Design the floor and long sides of a washing robot's IP65 electronics housing, 300 a year; the datum is the robot's centre on the ground. Separate end walls meet it at x ±295, frames stand at y ±258, the ground needs 45 mm clearance, and a lid squeezes an 8 mm foam ring, 415 mm across outside, at z 192.8. The floor cools four drivers and carries an 8 kg battery: M6 at x 0, y ±172; M4 at y ±121, x ±141 and ±249; y −55, x 127, 203; y 0, x 211, 269; y 55, x 117, 213, 226, 274; y 48, x −272, −208, −180, −120; M3 at x −270, −120, y −75, −1. Hinges need M4 at y−, z 155, x ±162, ±192; latches at y+, z 152, x ±161, ±193; M12 fittings pass both sides at x ±250, z 138, and at z 72, x −225 (y−) and 225 (y+), with a vent at y+, x 0, z 125.

One sheet of 2 mm 5052, laser-cut and folded, makes the floor, both sides and the rims. There is then no seam along the two long lower edges, and aluminium carries the drivers' heat away.

The sides stand at y ±212, which leaves 46 mm to the frames for leads and hoses. The floor's underside is at z 55, 10 mm above the limit.

At z 192.8 each side folds inward by 15 mm. After the 2.5 mm inside bend, 10.5 mm of flat rim remains, enough for the 8 mm foam, and the fold stiffens the long edge against the seal's pressure.

The laser cuts all holes in the flat, so their positions cost nothing extra. Floor and hinge holes are sized for pressed-in studs and blind standoffs, which fill them and keep the floor tight. The side openings are 12.3 mm for M12 barrels. The piece is 590 mm long and ends square, ready for the end walls to be welded on.

The part in CadQuery (millimetres):

```python
"""Box. Floor and sides of the electrics box, between its end panels; z = 0 is the ground."""

import cadquery as cq

PANEL_PLAY = 0.3  # round a threaded barrel in its panel hole
SENSOR_LEAD_Z = 138
BOX_L, BOX_W, BOX_LOW, BOX_TOP, BOX_RIM, BOX_T, BOX_BEND = 594, 424, 55, 192.8, 15, 2, 2.5
FLOOR = BOX_LOW + BOX_T
VENT_Z = 125
SENSOR_GLAND_X = 250
MOTOR_GLAND_X = 225
MOTOR_GLAND_Z = 72
HINGE_X = 177
HINGE_Z = 170
HINGE_STUDS = 30
HINGE_ROW = 15
LATCH_Z = 152
LATCH_STUDS = 32
POLE_Y = 55
BATTERY_STUD_Y = 172
DRIVER_X = 195
DRIVER_Y = 121
DRIVER_STUDS = 108
UNITS = {
    "Fuse holder": ((165, -POLE_Y), 76),
    "Contactor": ((240, 0), 58),
    "Bus terminal": ((165, POLE_Y), 96),
    "Brake chopper": ((250, POLE_Y), 48),
    "Converter": ((-240, 48), 64),
    "Receiver": ((-150, 48), 60),
}
BOARD_AT = (-195, -38)
BOARD_L = 160
BOARD_W = 84
BOARD_INSET = 5
STANDOFF_D = 4.2
BOARD_HOLES = [(i * (BOARD_L / 2 - BOARD_INSET), j * (BOARD_W / 2 - BOARD_INSET)) for i in (-1, 1) for j in (-1, 1)]

UNIT_STUDS = [(x + s * pitch / 2, y) for (x, y), pitch in UNITS.values() for s in (-1, 1)]
UNIT_STUDS += [(i * DRIVER_X + s * DRIVER_STUDS / 2, j * DRIVER_Y) for i in (-1, 1) for j in (-1, 1) for s in (-1, 1)]
HINGE_STUD_XS = [i * HINGE_X + s * HINGE_STUDS / 2 for i in (-1, 1) for s in (-1, 1)]
LATCH_STUD_XS = [i * HINGE_X + s * LATCH_STUDS / 2 for i in (-1, 1) for s in (-1, 1)]

floor = {4: UNIT_STUDS, 6: [(0, s * BATTERY_STUD_Y) for s in (-1, 1)], STANDOFF_D: [(BOARD_AT[0] + x, BOARD_AT[1] + y) for x, y in BOARD_HOLES]}
studs = {-1: [(x, HINGE_Z - HINGE_ROW) for x in HINGE_STUD_XS], 1: [(x, LATCH_Z) for x in LATCH_STUD_XS]}
vents = {-1: [], 1: [(0, VENT_Z)]}

length = BOX_L - 2 * BOX_T
height = BOX_TOP - BOX_LOW
inside = (
    cq.Workplane("XY", origin=(0, 0, FLOOR))
    .box(length, BOX_W - 2 * BOX_T, height - 2 * BOX_T, centered=(True, True, False))
    .edges("|X")
    .fillet(BOX_BEND)
)
opening = cq.Workplane("XY", origin=(0, 0, BOX_TOP)).box(length, BOX_W - 2 * BOX_RIM, 4 * BOX_T)
box = (
    cq.Workplane("XY", origin=(0, 0, BOX_LOW))
    .box(length, BOX_W, height, centered=(True, True, False))
    .edges("|X")
    .fillet(BOX_BEND + BOX_T)
    .cut(inside)
    .cut(opening)
)

for d, places in floor.items():
    box = box.cut(cq.Workplane("XY", origin=(0, 0, FLOOR)).pushPoints(places).circle(d / 2).extrude(-BOX_T))

for side in (-1, 1):
    glands = [(side * MOTOR_GLAND_X, MOTOR_GLAND_Z), *[(s * SENSOR_GLAND_X, SENSOR_LEAD_Z) for s in (-1, 1)], *vents[side]]
    holes = (
        cq.Workplane("XZ", origin=(0, side * BOX_W / 2, 0))
        .pushPoints(glands)
        .circle((12 + PANEL_PLAY) / 2)
        .pushPoints(studs[side])
        .circle(2)
        .extrude(BOX_T, both=True)
    )
    box = box.cut(holes)

result = box
```
